An operator lifts the loose steel lid of a wafer dryer by two grips, 80 a year, each standing 57 mm from the lid's middle and held between finger and thumb. The lid weighs about 95 N, which one grip must bear if it is lifted alone, and offers two M4 threads, 8 mm deep, 47 mm apart and square to the lid's radius. Each grip carries a round plastic pad, Ø25.08 and 17 mm wide, with its axis along the lid's radius and 15 mm above the lid, and a Ø4 pin that enters the pad from below; the nearest lid nuts, Ø36, stand 41 mm outward and 41 mm to either side of the grip's middle, and everything is wiped with alcohol.

Fingers set the size here, since 95 N is little for steel: the two 3 mm walls beside the pad see 95/(2 × 3 × 15) = 1 MPa. I mill the grip on its side from 316, which stands up to the alcohol, and polish it.

A Ø31 disc, 15 mm thick, stands on a foot 60 mm long and 4 mm high. The foot takes two Ø4.5 holes at 47 mm for the lid's threads, and its ends stay about 17 mm from the nearest nuts. Fillets of 4.5 mm join disc and foot, so no sharp corner is left there to trap dirt.

The eye is bored Ø25, which holds the Ø25.08 pad by a press fit. Its axis at 15 mm leaves 2.5 mm of metal under it. A Ø4 hole goes up through that metal for the pin, and the lid covers its mouth once the grip is screwed on.

The model, in OpenSCAD:

```openscad
// Lid grip.

$fn = 96;
eps = 0.01;

CLEAR_M4 = 4.5;
GRIP_D = 31;
GRIP_W = 15;
GRIP_Z = 15;
GRIP_L = 60;
GRIP_FOOT = 4;
GRIP_SCREWS = 47;
GRIP_PAD = 25;
GRIP_BLEND = 4.5;
PAD_PIN = 4;

module bore(d, z0, z1) {
    translate([0, 0, z0 - eps])
        cylinder(d = d, h = z1 - z0 + 2 * eps);
}

module side() {
    difference() {
        offset(r = -GRIP_BLEND) offset(delta = GRIP_BLEND) {
            translate([-GRIP_L / 2, 0])
                square([GRIP_L, GRIP_FOOT]);
            translate([0, GRIP_Z])
                circle(d = GRIP_D);
        }
        translate([-GRIP_L / 2 - 1, -GRIP_D])
            square([GRIP_L + 2, GRIP_D]);
    }
}

module grip() {
    difference() {
        rotate([90, 0, 0])
            linear_extrude(GRIP_W, center = true)
                side();
        translate([0, 0, GRIP_Z])
            rotate([90, 0, 0])
                bore(GRIP_PAD, -GRIP_W / 2, GRIP_W / 2);
        for (s = [-1, 1])
            translate([s * GRIP_SCREWS / 2, 0, 0])
                bore(CLEAR_M4, 0, GRIP_FOOT);
        bore(PAD_PIN, 0, GRIP_Z);
    }
}

grip();
```
